This reduction gear idles on the lower end of a servo's output, a ground steel axle of 1.51 mm. Take z = 0 at the collar it rests on; the output wheel's underside is 2.7 mm above. Both gears it meshes with turn about one axis 6.0 mm away, and both have module 0.2 and 20 degrees. The driver is a pinion of 13 teeth, shift +0.6, from z = -0.3 to 1.1. The driven wheel has 47 teeth, shift -0.6, from z = 1.2 to 2.4, and needs 0.14 N m at stall. Case walls stand 4.93 mm from the axle. Speed is about 1,000 rpm, in grease. The maker cannot cut teeth below module 0.3 and has to deliver 200,000 gears a year.

Each mesh has 60 teeth in all on 6.0 mm centres, so the gear gets a wheel of 47 and a pinion of 13. The wheel's shift of -0.6 brings its tip radius down to 4.8 mm, 0.13 inside the case walls.

At stall the pinion's teeth push with 0.14 N m / 4.7 mm = 30 N, a lot for module 0.2, so the gear is hardened 42CrMo4. Metal injection moulding forms both sets of teeth together, which the shop's cutters can't do.

The wheel is 0.9 mm thick and ends 0.3 mm below the driven wheel. Overall height is 2.6 mm, for 0.1 mm of end play under the output. The bore is 1.54 mm and leaves 0.37 mm of steel under the pinion's roots. A nose 0.1 mm high keeps the pinion's tooth ends from rubbing.

The model, in build123d:

```python
"""Third gear."""

import math
from typing import NamedTuple
from build123d import *

DECK_Z = 14.7
PAD_H = 0.1
PIN_PLAY = 0.03


class Teeth(NamedTuple):
    module: float
    count: int
    shift: float
    pressure_angle: float
    addendum: float
    dedendum: float

    @property
    def pitch_r(self):
        return self.module * self.count / 2

    @property
    def tip_r(self):
        return self.pitch_r + self.module * (self.addendum + self.shift)

    @property
    def root_r(self):
        return self.pitch_r - self.module * (self.dedendum - self.shift)


class Gear(NamedTuple):
    wheel: Teeth
    pinion: Teeth
    wheel_face: float
    height: float
    bore: float


BACKLASH = 0.04  # of each mesh; axles that stand 0.04 too close take up 0.03 of it
WHEEL_ADDENDUM, ROOT_CLEARANCE = 1.1, 0.3  # in modules


def stage(module, pinion, wheel, shift, addendum, pressure_angle=20):
    """A pinion and the wheel that it drives, shifted by equal and opposite amounts; the pinion's addendum leaves it a tip land."""
    return (Teeth(module, pinion, shift, pressure_angle, addendum, WHEEL_ADDENDUM + ROOT_CLEARANCE),
            Teeth(module, wheel, -shift, pressure_angle, WHEEL_ADDENDUM, addendum + ROOT_CLEARANCE))


PINION_2, WHEEL_3 = stage(0.2, 13, 47, 0.6, 0.9)
PINION_3, WHEEL_4 = stage(0.2, 13, 47, 0.6, 0.9)
FACE_2 = 0.6
FACE_3 = 0.9
FACE_4 = 1.2
WHEEL_GAP = 0.3
END_PLAY = 0.1
NOSE_H = 0.1
NOSE_STEP = 0.03
BORE_CHAMFER = 0.08
DIMPLE_D, DIMPLE_DEPTH = 0.8, 0.2  # the gate's scar lies sunk in it
GEAR_2_Z = DECK_Z + PAD_H
GEAR_3_Z = GEAR_2_Z + FACE_2 + WHEEL_GAP
GEAR_4_Z = GEAR_3_Z + FACE_3 + WHEEL_GAP
OUTPUT_Z = GEAR_4_Z + FACE_4 + WHEEL_GAP
TAIL_PRESS = 0.01
SOCKET_D = 1.5
TAIL_AXLE_D = SOCKET_D + TAIL_PRESS
GEAR_3 = Gear(WHEEL_3, PINION_3, FACE_3, OUTPUT_Z - END_PLAY - GEAR_3_Z, TAIL_AXLE_D + PIN_PLAY)
BASE = (Align.CENTER, Align.CENTER, Align.MIN)


def polar(radius, angle):
    return radius * math.cos(angle), radius * math.sin(angle)


def tooth_outline(teeth):
    """Involute spur teeth with rounded roots; one tooth points along +x."""
    alpha = math.radians(teeth.pressure_angle)
    base_r, step = teeth.pitch_r * math.cos(alpha), 2 * math.pi / teeth.count
    foot_r = max(base_r, teeth.root_r + ROOT_CLEARANCE * teeth.module)

    def half_angle(radius):
        roll = math.acos(min(1, base_r / radius))
        at_pitch = (math.pi / 2 + 2 * teeth.shift * math.tan(alpha) - BACKLASH / teeth.module / 2) / teeth.count
        return at_pitch + math.tan(alpha) - alpha - math.tan(roll) + roll

    radii = (foot_r, (foot_r + teeth.tip_r) / 2, teeth.tip_r)
    with BuildSketch() as outline:
        with BuildLine():
            for middle in (k * step for k in range(teeth.count)):
                rising, falling = ([polar(r, middle + side * half_angle(r)) for r in radii] for side in (-1, 1))
                ThreePointArc(*rising)
                ThreePointArc(rising[-1], polar(teeth.tip_r, middle), falling[-1])
                ThreePointArc(*falling)
                ThreePointArc(falling[0], polar(teeth.root_r, middle + step / 2), polar(foot_r, middle + step - half_angle(foot_r)))
        make_face()
    return outline.sketch


def gate_radius(wheel, bore):
    """A wheel is gated on its flat face, midway between bore and teeth."""
    return (bore / 2 + wheel.root_r) / 2


gear = GEAR_3

with BuildPart() as part:
    extrude(tooth_outline(gear.wheel), amount=gear.wheel_face, dir=(0, 0, 1))
    extrude(tooth_outline(gear.pinion), amount=gear.height - NOSE_H, dir=(0, 0, 1))
    Cylinder(gear.pinion.root_r - NOSE_STEP, gear.height, align=BASE)
    Cylinder(gear.bore / 2, gear.height, align=BASE, mode=Mode.SUBTRACT)
    chamfer(part.edges().filter_by(lambda e: e.is_closed).group_by(Edge.radius)[0], BORE_CHAMFER)
    with Locations((gate_radius(gear.wheel, gear.bore), 0, 0)):
        Cylinder(DIMPLE_D / 2, DIMPLE_DEPTH, align=BASE, mode=Mode.SUBTRACT)

result = part.part
```
